What's wanted is the pivot that keeps a 304 stainless steel link in a plastic fork for good. Measured from the fork's top face, the fork is 5.6 mm deep with a gap of 1.95 mm at the holes, and its rounded end is 6.2 mm wide. Its two holes are 3.1 mm. The link is 1.52 mm thick with a 3.2 mm hole.

The link swings through about 70° under as much as 43 N, in damp and dusty air. Fitting must not squeeze the fork onto the link or split the plastic. There is 1.2 mm of room under the fork and plenty above it. The pivot is never taken out again. Plan for 10,000 a year.

A permanent pivot in plastic suggests a semi-tubular rivet. Only its thin tail is formed, so the shank does not swell in the fork's holes as a solid rivet's would.

The shank is 3 mm across and, once set, 5.6 mm long, exactly the fork's depth. It has no shoulder to stop the rim there, and the link leaves only 1.95 − 1.52 = 0.43 mm of play in the gap, so the setting press must run against a fixed stop at 0.6 + 5.6 + 0.4 = 6.6 mm over head and rim. The rolled rim then closes against the plastic without drawing the gap shut. Treated as a beam between the middles of the fork's arms, it sees 43 N × 3.8 mm / 4 = 41 N·mm, or 15 MPa.

The flat head is 5.4 mm across and 0.6 mm high, which spreads the clamping and stays within the fork's end. The tail has a 2.2 mm bore and rolls out to a rim 4.4 mm across. The rim stands only 0.4 mm below the fork, inside the 1.2 mm available.

It is headed from 304 stainless wire, which won't rust against the link.

The model, in build123d:

```python
"""Lever rivet."""

from build123d import *

BASED = (Align.CENTER, Align.CENTER, Align.MIN)
RIVET_D, RIVET_HEAD_D, RIVET_HEAD_H = 3, 5.4, 0.6
LEVER_CLINCH = (2.2, 4.4, 0.4)
CLINCH_DEPTH = 0.5
ARM_H = 5.6


def level(z, x=0):
    return Plane(origin=(x, 0, z))


def rivet(shank, bore, rim_d, rim_h):
    """A flat-headed, semi-tubular rivet: z = 0 is under its head, and shank gives diameters and lengths from there down to the rim."""
    with BuildPart() as pin:
        Cylinder(RIVET_HEAD_D / 2, RIVET_HEAD_H, align=BASED)
        fillet(pin.edges().group_by(Axis.Z)[-1], 0.2)
        for d, length in (*shank, (rim_d, rim_h)):
            with BuildSketch(level(pin.part.bounding_box().min.Z)):
                Circle(d / 2)
            extrude(amount=-length)
        with BuildSketch(level(pin.part.bounding_box().min.Z)):
            Circle(bore / 2)
        extrude(amount=rim_h + CLINCH_DEPTH, mode=Mode.SUBTRACT)
    return pin.part


LEVER_SHANK = ((RIVET_D, ARM_H),)

result = rivet(LEVER_SHANK, *LEVER_CLINCH)
```
